Pressing this axle from the back of a watch movement lowers the setting lever by 0.25 mm and frees the stem; otherwise a spring holds it up and it turns with the lever through 23°. Heights run from the lever's upper face. The lever below is 0.3 mm thick with a 0.5 mm hole; the plate has a 0.7 mm hole up to 0.56 and a 1.4 mm well from there to 2.36; the bridge above has a 0.8 mm hole, opening at 3.46 into a 1.5 mm recess whose rim is at 3.86 on its inner side and slopes lower towards the movement's edge. The coil spring (1.3 mm outside, 0.9 inside, up to 2.7 N) stands on the well's floor and is 1.55 mm long when fitted. The axle goes in from the back, and 200,000 a year are called for.

One turned piece does all of this in five steps. It is hardened shaft steel, turned from bar in one chucking.

- A 0.51 mm end presses into the lever. The hole is 0.01 mm smaller, so a square end would catch on its edge; a 0.05 mm chamfer at 45° narrows the tip to 0.41 mm, which leads it in and leaves 0.25 mm of the lever's thickness to grip. A 0.67 mm journal above it turns in the plate's hole, and both pass through that hole from the back.
- At 0.81 the axle widens to 0.87 mm. This shoulder is 0.25 mm above the well's floor, so it stops the press at the wanted depth. The same length guides the spring's coils from inside.
- A 1.3 mm collar at 2.11 gives the spring its 1.55 mm and clears the bridge by 0.05 mm.
- The upper 0.67 mm stem ends at 3.71, 0.15 mm below the inner side of the recess's rim, so it is not easily pushed by accident. Fully pressed, it is level with the recess's floor.

The part in CadQuery (millimetres):

```python
"""Lever axle, pressed end down. Z = 0 lies 0.64 mm below the lever's upper face."""

import cadquery as cq

FLOOR = 1.2
LEVER_TOP = 0.64
LEVER_T = 0.3
PLAY = 0.03
TIGHT = 0.01
LEAD = 0.05  # the chamfer that leads the pressed end into the lever
AXLE = 0.7
AXLE_SINK = 4.1
RELEASE = 0.25
LIFTER_D = 1.3
LIFTER_TOP = 2.75
AXLE_STEPS = [(0.5 + TIGHT, LEVER_TOP - LEVER_T, LEVER_TOP), (AXLE - PLAY, LEVER_TOP, FLOOR + RELEASE), (0.87, FLOOR + RELEASE, LIFTER_TOP),
              (LIFTER_D, LIFTER_TOP, 2.95), (AXLE - PLAY, 2.95, AXLE_SINK + RELEASE)]


def rounds(steps):
    body = cq.Workplane("XY")
    for d, start, end in steps:
        body = body.union(cq.Workplane("XY", origin=(0, 0, start)).circle(d / 2).extrude(end - start))
    return body


result = rounds(AXLE_STEPS).faces("<Z").edges().chamfer(LEAD)
```
